Two fixed maple boards form the walls of a miniature bellows. Each is glued into a groove at its rear end, and this part carries the free front end above a brass base plate 0.8 mm thick. The board is 1.5 mm thick and 11.2 mm high. Its lower edge must lie 0.70 mm above the plate's top face, with a 0.03 mm skin wrapped under it. The support stands on the board's centre line, 1.6 mm from its front end. Air pressure pushes the board sideways with 0.12 N at this end, acting at half its height. Nothing may stand out under the plate. With two in each box, 40 are made a year.

The board's front end needs a fixed height and a hold against sideways push. A three-step stud does both. It is turned from brass rod and soldered into the plate.

The lower spigot is 1.0 mm across and 0.75 mm long, so it ends just inside the plate's underside. The collar is 1.4 mm across, a little less than the board's thickness. It is 0.67 mm high, which with the 0.03 mm skin puts the board at 0.70.

The upper pin is 0.7 mm across and 2.5 mm long and enters a 0.75 mm hole in the board's edge. A thicker pin could split the wood; this one leaves 0.37 mm on each side. If the pin alone had to hold the board upright, 0.12 N at 5.6 mm would bend it with 0.67 N mm, or 20 MPa. It also holds the board in place while the glue at the rear sets.

The model, in CadQuery:

```python
"""Cheek stud."""

import cadquery as cq

SHAKE = 0.05  # the spigot ends this far inside the plate's underside
PLATE_T = 0.8
BASE_Z = 1.9
FLOOR_Z = BASE_Z + PLATE_T
BOARD_Z = 3.4
BELLOWS_T = 0.03  # zephyr skin, quite limp
CHEEK_STUD_D = 1.4
CHEEK_SPIGOT = 1
CHEEK_PIN = (0.7, 2.5)

lead = 0.1
seat = BOARD_Z - BELLOWS_T - FLOOR_Z

stud = (
    cq.Workplane("XY", origin=(0, 0, SHAKE - PLATE_T))
    .circle(CHEEK_SPIGOT / 2)
    .extrude(PLATE_T - SHAKE)
    .faces(">Z")
    .workplane()
    .circle(CHEEK_STUD_D / 2)
    .extrude(seat)
    .faces(">Z")
    .workplane()
    .circle(CHEEK_PIN[0] / 2)
    .extrude(CHEEK_PIN[1])
    .faces("<Z or >Z")
    .edges()
    .chamfer(lead)  # both ends chamfered
)

result = stud
```
